On the right eyepiece a plastic ring is turned to suit the user's eye, and it must turn the metal lens cell with it. At the works we first find the cell's true zero, then lock the ring to it at whatever angle that is. Design the piece that makes this lock.

From the cell's rear face forward: the cell's seat is 26.3 diameter and 4 long, ending at a 28 mm shoulder. A groove in the seat, 2.1 wide and 25.3 at its bottom, is centred 2 mm forward. The plastic ring has a bore of 33.54 round you, and can have holes where you want them. The bridge arm's rear face, from 28.4 to 33.3 diameter, is 6 mm forward at zero; your part has to stop the cell after 2 mm of inward travel. 50,000 a year.

The lock has to work at any angle, so screws that bite into the cell's groove are the simple answer. Their pull needs a metal thread, so the hub is a 6061 ring, turned and black anodised.

It fills the space it has: 33.5 outside, 26.4 bore and 4 mm long. Three M2 holes, 120 degrees apart, run through the 3.5 mm wall and are centred 2 mm from the rear face, over the groove. That leaves 1 mm of metal on each side of a hole.

M2x5 grub screws reach the groove's bottom and still stand 0.9 mm out of the hub, into matching holes in the plastic ring. So they key the ring as well as the glue does.

The front face rests on the cell's shoulder, 4 mm forward. The arm's face is 2 mm beyond it, and the two meet at the end of the inward travel.

The model, in OpenSCAD:

```openscad
// Dioptre hub. Takes the pull of the ring screws; its front face stops the cell's inward travel.
//
// Z runs rearward along the cell's axis, with the cell's rear face at Z = 101.5.

$fn = 96;
eps = 0.01;

CELL_NUT = [90, 95.5];
DIOPTRE_TRAVEL = 2;
CELL_END = 101.5;
SEAT_D = 26.3;
RING_HUB = CELL_NUT[1] + DIOPTRE_TRAVEL;
RING_D = 39;
RING_SCREW_D = 2;
RING_SCREW_LEVEL = (RING_HUB + CELL_END) / 2;
RING_SCREW_ANGLES = [90, 210, 330];
DIOPTRE_HUB_D = 33.5;
DIOPTRE_HUB_BORE = SEAT_D + 0.1;

module cut_ring_screw_holes(d) {
    difference() {
        children();
        for (a = RING_SCREW_ANGLES)
            translate([0, 0, RING_SCREW_LEVEL])
                rotate([0, 90, a])
                    cylinder(d = d, h = RING_D / 2);
    }
}

module hub() {
    translate([0, 0, RING_HUB])
        difference() {
            cylinder(d = DIOPTRE_HUB_D, h = CELL_END - RING_HUB);
            translate([0, 0, -eps])
                cylinder(d = DIOPTRE_HUB_BORE, h = CELL_END - RING_HUB + 2 * eps);
        }
}

cut_ring_screw_holes(RING_SCREW_D) hub();
```
